The last gear of a hub drive: three fixed-place pinions turn it, and it turns the wheel's aluminium cover. Datum: the face that lies on the cover's floor, z = 0.
- Pinions: 15 teeth, module 1, 20°, profile shift +0.2, centres on radius 36, teeth from z = 9.3 to 25
- Cover: bore 118 mm; six M5 screws on radius 52.5 from 0°; two 4 mm dowels on the same radius at 30 and 210°, 6 mm deep in this part
- A fixed flange, 90 mm in diameter, fills z = 1 to 9
- Beyond z = 25 larger gears sweep out to radius 67
- Ratio pinion to ring 5.8
- Torque 60 N m steady, 140 N m peak
- Greased for life; 40 needed a year

A ratio of 5.8 on 15 teeth gives 87 teeth, and (87 - 15)/2 = 36 mm fits the pinions' centres. At peak each of them pushes with 140/(3 x 0.0435) = 1.07 kN. I give the teeth a 14 mm face, about 255 MPa at the pinion's root.

The ring is turned from 42CrMo4 tube supplied at 30 HRC, and its teeth are broached. Only the teeth are then induction hardened, so the tapped holes and the outside stay as machined.

The part is 24 mm long and stops 1 mm short of the larger gears. Its first 10 mm are opened to 92 mm for the fixed flange. That is wider than the tooth roots, so the broach runs out freely.

The outside is 117.85 mm, an easy fit in the cover. The M5 threads are 10 mm deep. If the screws slip, each dowel takes 140/(2 x 0.0525) = 1.3 kN.

CAD program (FreeCAD, mm):

```python
"""Ring gear. The face on the cover's floor, z = 0 in the brief, lies at z = 48 here, and the part runs down from it to z = 24."""

import math
import FreeCAD as App
import Part
from FreeCAD import Vector

HUB_SCREWS = 6
ROOM_D = 118
ROOM_Z = 48
SPIGOT_Z = 24
DOWEL = (4, 10, 4)
SECOND_MODULE = 1
RING_TEETH = 87
SHIFT, BACKLASH, PRESSURE_ANGLE = 0.2, 0.05, 20
RING_FACE, RING_RECESS, RING_SCREW_R, RING_TAP, RING_TIP_R = 14, 92, 52.5, 10, 42.8
SPIGOT_PLAY = 0.15
PITCH = {3: 0.5, 4: 0.7, 5: 0.8, 6: 1, 8: 1.25}


def polar(radius, count, start=0):
    return [(radius * math.cos(math.radians(start + 360 * k / count)), radius * math.sin(math.radians(start + 360 * k / count))) for k in range(count)]


def turned(points):
    """A solid of revolution about Z from (radius, z) points."""
    outline = Part.makePolygon([Vector(r, 0, z) for r, z in points + points[:1]])
    return Part.Face(outline).revolve(Vector(0, 0, 0), Vector(0, 0, 1), 360)


def drill_depth(d, depth):
    """How deep the tap drill's full diameter goes under a thread."""
    return depth + 3 * PITCH[d]


def tapped(d, depth):
    """A blind tapped hole below the origin, with its tap drill's point."""
    core, deep = (d - PITCH[d]) / 2, drill_depth(d, depth)
    return turned([(0, 0), (0, -deep - core * math.tan(math.radians(31))), (core, -deep), (core, -depth), (d / 2, -depth), (d / 2, 0)])


def reamed(d, depth):
    """A blind reamed hole below the origin, with what its drill leaves."""
    core, deep = d / 2 - 0.1, depth + 0.6
    return turned([(0, 0), (0, -deep - core * math.tan(math.radians(20))), (core, -deep), (core, -depth), (d / 2, -depth), (d / 2, 0)])


def flank(module, count, shift, backlash, radius):
    """Half the angle of an involute tooth at a radius."""
    alpha = math.radians(PRESSURE_ANGLE)
    roll = math.acos(min(1, module * count / 2 * math.cos(alpha) / radius))
    return (math.pi / 2 + 2 * shift * math.tan(alpha) - backlash / module) / count + math.tan(alpha) - alpha - math.tan(roll) + roll


def tip_radius(module, count, shift):
    return module * (count / 2 + 1 + shift)


def teeth(module, count, shift, backlash, root, tip):
    """The outline of a spur gear with a tooth on +x."""
    def at(radius, side, tooth):
        angle = 2 * math.pi * tooth / count + side * flank(module, count, shift, backlash, radius)
        return Vector(radius * math.cos(angle), radius * math.sin(angle), 0)

    middle = (root + tip) / 2
    edges = []
    for k in range(count):
        edges += [
            Part.Arc(at(root, -1, k), at(middle, -1, k), at(tip, -1, k)).toShape(),
            Part.Arc(at(tip, -1, k), at(tip, 0, k), at(tip, 1, k)).toShape(),
            Part.Arc(at(tip, 1, k), at(middle, 1, k), at(root, 1, k)).toShape(),
            Part.Arc(at(root, 1, k), at(root, 0, k + 0.5), at(root, -1, k + 1)).toShape(),
        ]
    return Part.Face(Part.Wire(edges))


RING_R = (ROOM_D - SPIGOT_PLAY) / 2
DOWELS = polar(RING_SCREW_R, 2, 180 / HUB_SCREWS)
RING_OUT = [(RING_R - 1, ROOM_Z), (RING_R, ROOM_Z - 1), (RING_R, SPIGOT_Z)]
RING_BORE = [(RING_RECESS / 2, ROOM_Z), (RING_RECESS / 2, SPIGOT_Z + RING_FACE), (RING_TIP_R, SPIGOT_Z + RING_FACE), (RING_TIP_R, SPIGOT_Z)]
RING_ROOT_R = tip_radius(SECOND_MODULE, RING_TEETH, SHIFT) + 0.25 * SECOND_MODULE

ring = turned(RING_OUT + RING_BORE[::-1])
ring = ring.cut(teeth(SECOND_MODULE, RING_TEETH, SHIFT, -2 * BACKLASH, RING_TIP_R - 0.5, RING_ROOT_R).extrude(Vector(0, 0, ROOM_Z)))
for x, y in polar(RING_SCREW_R, HUB_SCREWS):
    ring = ring.cut(tapped(5, RING_TAP).translated(Vector(x, y, ROOM_Z)))
for x, y in DOWELS:
    ring = ring.cut(reamed(DOWEL[0], DOWEL[1] - DOWEL[2]).translated(Vector(x, y, ROOM_Z)))

result = ring
Part.show(result)
```
